Design the rim of a push-on wheel for a classroom robot car, 8,000 a year. Measure from the tyre's middle plane, outward positive.
- The plastic drive shaft is 5.4 mm round with flats 3.7 mm apart. It runs from -16.1 to -8.0, and the gearbox lies just inboard of it.
- A child pushes the wheel on and pulls it off with less than 60 N, yet it must not work loose.
- Torque reaches 0.08 N m. The wheel carries 2.4 N, and 1.7 N sideways in turns.
- A rubber tyre, 67 mm outside and 26 mm wide, is stretched on. Its beads sit on a diameter of 49 mm, between flanges of 52 mm that measure 24.6 mm over their outer faces.
- Nothing may stand out beyond the tyre's outer side.

The fit on the shaft decides this part. A solid socket would be loose or immovable over a few hundredths of a millimetre, so the hub is slit, 2 mm wide and 9 mm deep, into two jaws. They grip on a 1 mm land where the opening is 0.18 mm narrower than the shaft's flats.

I estimate 68 N of jaw force, so 2 × 68 × 0.2 = 27 N pulls the wheel off. The torque loads the edges of the flats with 0.08 N m / 3.9 mm = 20.5 N, which doesn't open the jaws.

Glass-filled nylon is stiff and keeps its spring better than an unfilled plastic. A funnel at the mouth starts the shaft, and its slope decides how hard the wheel goes on. With a mouth 0.4 mm wider than the flats and a land 0.24 mm narrower, the jaws would press with 90 N and the funnel would close by 0.32 mm a side in 2 mm, a slope of 0.16. Spreading the jaws would then take 2 × 90 × (0.2 + 0.16) / (1 - 0.2 × 0.16) = 67 N, 7 N over the limit. So the mouth is only 0.1 mm wider than the flats, and the land 0.18 mm narrower. The funnel closes by 0.14 mm a side, a slope of 0.07, and the wheel goes on with 2 × 68 × (0.2 + 0.07) / (1 - 0.2 × 0.07) = 37 N. The land's round sides are 5.35 mm across: at 5.32 mm the jaws, which spread by only 0.09 mm a side, would wedge on the shaft's round sides and lift off its flats. The 0.5 mm chamfer on the shaft's tip finds even this small mouth.

Five spokes join hub and barrel, hollow behind to avoid thick sections. Between the tyre's seats the barrel drops into a well. Inside corners there have radii of 0.75 and 1.5 mm. Two slides in the injection mould form the seat between the flanges.

The model, in FreeCAD:

```python
"""Rim."""

import math
import FreeCAD as App
import Part
from FreeCAD import Vector

MOTOR_Y = 38.5
DRAFT = 0.6
SLIP = 0.05
SHAFT_D = 5.4
SHAFT_FLATS = 3.7
SHAFT_SHOULDER = 10.4
SHAFT_END = 18.5
TRACK = 130
HUB_R, SLIT_W, SLIT_DEPTH = (5, 5.3), 2, 9
GRIP_LAND = (2, 3)
GRIP_SPRING = 0.18
GRIP_MOUTH = 0.1  # a wider mouth makes the funnel steeper, and the wheel harder to push on
GRIP_ROUND = 0.05  # the land's round sides are this much smaller than the shaft
RIM_R, RIM_W, SEAT_R, BARREL_R, STEP_R, SPOKE_BACK = 26, 24.6, 24.5, 23.1, 21.3, 5.6
SPOKES, SPOKE_TIP, SPOKE_VALLEY_R, SPOKE_FACE, SPOKE_BLEND, DIMPLE_R = 5, 4.6, 10.9, 11.2, 0.6, 15
CAP_D, CAP_TOP, DISH_FLOOR = 9.3, 8.1, 4.5
WELL_R, WELL_W, BARREL_BLEND, ROOT_BLEND = 22.9, 10.4, 1.5, 0.75  # the tyre's well, and the radii in the rim's inside corners
WHEEL_OFFSET = TRACK / 2 - MOTOR_Y
HUB_END = SHAFT_SHOULDER - WHEEL_OFFSET
ORIGIN, X, Z = Vector(0, 0, 0), Vector(1, 0, 0), Vector(0, 0, 1)


def mirrored(half):
    """A closed outline from its half on one side of the first axis."""
    return half + [(a, -b) for a, b in reversed(half) if b]


def line(a, b):
    return Part.LineSegment(a, b).toShape()


def path(points, radii):
    """The edges of a polyline in XY, rounded at the corners that have a radius."""
    edges, start = [], Vector(*points[0])
    for before, corner, after in zip(points, points[1:], points[2:]):
        p = Vector(*corner)
        if corner in radii:
            r = radii[corner]
            a = (Vector(*before) - p).normalize()
            b = (Vector(*after) - p).normalize()
            half = a.getAngle(b) / 2
            first, last = p + a * (r / math.tan(half)), p + b * (r / math.tan(half))
            middle = p + (a + b).normalize() * (r / math.sin(half) - r)
            edges += [line(start, first), Part.Arc(first, middle, last).toShape()]
            start = last
        else:
            edges.append(line(start, p))
            start = p
    edges.append(line(start, Vector(*points[-1])))
    return edges


def outline(points, z, radii):
    """A closed wire at height z; its first corner stays sharp."""
    wire = Part.Wire(path(points + points[:1], radii))
    wire.translate(Vector(0, 0, z))
    return wire


def inset(points, d):
    """A counter-clockwise polygon with its sides moved in by d."""
    moved = []
    for i, corner in enumerate(points):
        p = Vector(*corner)
        a = (p - Vector(*points[i - 1])).normalize()
        b = (Vector(*points[(i + 1) % len(points)]) - p).normalize()
        shift = Vector(-a.y - b.y, a.x + b.x, 0) * (d / (1 + a.dot(b)))
        moved.append((p.x + shift.x, p.y + shift.y))
    return moved


def turned(edges):
    """A solid of revolution about Z, from a profile of radii and heights."""
    face = Part.Face(Part.Wire(edges))
    face.rotate(ORIGIN, X, 90)
    return face.revolve(ORIGIN, Z, 360)


def polar(shape, count):
    return [shape.rotated(ORIGIN, Z, 360 / count * k) for k in range(count)]


def flatted(d, flats, z):
    """A circle with two flats, which face along y."""
    r, h = d / 2, flats / 2
    x = math.sqrt(r**2 - h**2)
    return Part.Wire([
        Part.Arc(Vector(x, -h, z), Vector(r, 0, z), Vector(x, h, z)).toShape(),
        line(Vector(x, h, z), Vector(-x, h, z)),
        Part.Arc(Vector(-x, h, z), Vector(-r, 0, z), Vector(-x, -h, z)).toShape(),
        line(Vector(-x, -h, z), Vector(x, -h, z)),
    ])


edge = RIM_W / 2
outside = [(RIM_R, edge), (RIM_R, edge - 1.3), (SEAT_R, edge - 1.5), (SEAT_R, 7.2), (WELL_R, WELL_W / 2)]
inside = [(BARREL_R, -edge), (BARREL_R - 0.2, -6.6), (STEP_R + 0.2, -SPOKE_BACK), (STEP_R, SPOKE_BACK), (BARREL_R - 0.2, 6.6), (BARREL_R, edge)]
depth = SHAFT_END - SHAFT_SHOULDER

# The spokes
tips = [Vector(24, -SPOKE_TIP / 2, 0), Vector(24, SPOKE_TIP / 2, 0),
        Vector(SPOKE_VALLEY_R * math.cos(math.pi / SPOKES), SPOKE_VALLEY_R * math.sin(math.pi / SPOKES), 0)]
star = []
for k in range(SPOKES):
    turn = App.Rotation(Z, 360 / SPOKES * k)
    for tip in tips:
        p = turn.multVec(tip)
        star.append((p.x, p.y))
height = SPOKE_FACE - SPOKE_BACK + 1
sections = []
for z, d in ((SPOKE_BACK, 0), (SPOKE_BACK + height, height * math.tan(math.radians(2)))):
    points = inset(star, d)
    sections.append(outline(points, z, {p: 3 + d for p in points if math.hypot(*p) < DIMPLE_R}))
spokes = Part.makeLoft(sections, True, True)

crown = Part.Arc(Vector(8.7, SPOKE_FACE, 0), Vector(16, SPOKE_FACE - 0.5, 0), Vector(23.6, SPOKE_FACE - 2, 0)).toShape()
spokes = spokes.common(turned([crown] + path([(23.6, SPOKE_FACE - 2), (23.6, 7.4), (22, SPOKE_BACK), (7.5, SPOKE_BACK), (8.7, SPOKE_FACE)], {})))
face = max(spokes.Faces, key=lambda f: f.CenterOfMass.z)
spokes = spokes.makeFillet(SPOKE_BLEND, [e for e in face.Edges if not isinstance(e.Curve, Part.Circle)])

# the spokes are hollow behind
hollow = [(10.4, -4.2), (20.3, -1.6), (20.3, 1.6), (10.4, 4.2)]
pocket = Part.makeLoft([
    outline(hollow, SPOKE_BACK, {}),
    outline(inset(hollow, 2.8 * math.tan(math.radians(2))), SPOKE_BACK + 2.8, {}),
], True, True)
dimple = Part.makeCone(0.4, 0.9, 1, Vector(DIMPLE_R, 0, SPOKE_FACE - 0.9))
spokes = spokes.cut(polar(pocket, SPOKES) + polar(dimple, SPOKES))

# The barrel
groove = [(24.2, edge), (24.7, edge - 0.3), (25.2, edge)]
radii = {p: BARREL_BLEND for p in mirrored([outside[3], outside[4], inside[4]]) + [inside[2]]}
radii.update({p: ROOT_BLEND for p in mirrored([outside[2]]) + [groove[1]]})
barrel = turned(path(inside + groove + mirrored(outside) + inside[:1], radii))

# The hub, with a lip that leaves the spokes' face level
run, drop = 0.75, 0.6
lip_r, lip_turn = (run**2 + drop**2) / (2 * drop), math.atan2(drop, run)
lip_start, lip_end = (8.7, SPOKE_FACE), (8.7 - run, SPOKE_FACE - drop)
lip_middle = Vector(8.7 - lip_r * math.sin(lip_turn), SPOKE_FACE - lip_r * (1 - math.cos(lip_turn)), 0)
lip = Part.Arc(Vector(*lip_start), lip_middle, Vector(*lip_end)).toShape()
hub_root = (HUB_R[1], DISH_FLOOR - 1.5)
hub = turned(path([
    lip_end, (6.4, DISH_FLOOR), (CAP_D / 2 + 0.1, DISH_FLOOR), (CAP_D / 2, CAP_TOP - 0.4), (CAP_D / 2 - 0.4, CAP_TOP), (0, CAP_TOP),
    (0, HUB_END), (HUB_R[0], HUB_END), hub_root, (7.4, DISH_FLOOR - 1.5), (8.6, SPOKE_BACK), (9.2, SPOKE_FACE - 0.8), lip_start,
], {hub_root: ROOT_BLEND}) + [lip])

studs = polar(Part.makeCone(0.8, 0.5, 1.4, Vector(5.7, 0, DISH_FLOOR)), 3)
rim = hub.multiFuse([barrel, spokes] + studs).removeSplitter()

# The socket: a shallow funnel, the jaws' land, and a relief that follows the sprung jaws to the shaft's tip.
# Its round sides just meet the shaft once the jaws have spread, and the jaws spring off the core pin as they leave the mould.
socket = Part.makeLoft([
    flatted(SHAFT_D + GRIP_MOUTH, SHAFT_FLATS + GRIP_MOUTH, HUB_END),
    flatted(SHAFT_D - GRIP_ROUND, SHAFT_FLATS - GRIP_SPRING, HUB_END + GRIP_LAND[0]),
    flatted(SHAFT_D - GRIP_ROUND, SHAFT_FLATS - GRIP_SPRING, HUB_END + GRIP_LAND[1]),
    flatted(SHAFT_D + SLIP, SHAFT_FLATS, HUB_END + depth),
], True, True)
d = (CAP_TOP - 1.8 - HUB_END - depth) * math.tan(math.radians(DRAFT))
guide = Part.makeLoft([
    flatted(SHAFT_D + SLIP, SHAFT_FLATS, HUB_END + depth),
    flatted(SHAFT_D + SLIP - 2 * d, SHAFT_FLATS - 2 * d, CAP_TOP - 1.8),
], True, True)

x, w, root_z = -HUB_R[1], SLIT_W / 2, HUB_END + SLIT_DEPTH - SLIT_W / 2
root = Part.Arc(Vector(x, w, root_z), Vector(x, 0, root_z + w), Vector(x, -w, root_z)).toShape()
sides = Part.makePolygon([Vector(x, -w, root_z), Vector(x, -w - 0.1, HUB_END), Vector(x, w + 0.1, HUB_END), Vector(x, w, root_z)])
slit = Part.Face(Part.Wire([root] + sides.Edges)).extrude(Vector(2 * HUB_R[1], 0, 0))

result = rim.cut(socket).cut(guide).cut(slit).removeSplitter()
Part.show(result)
```
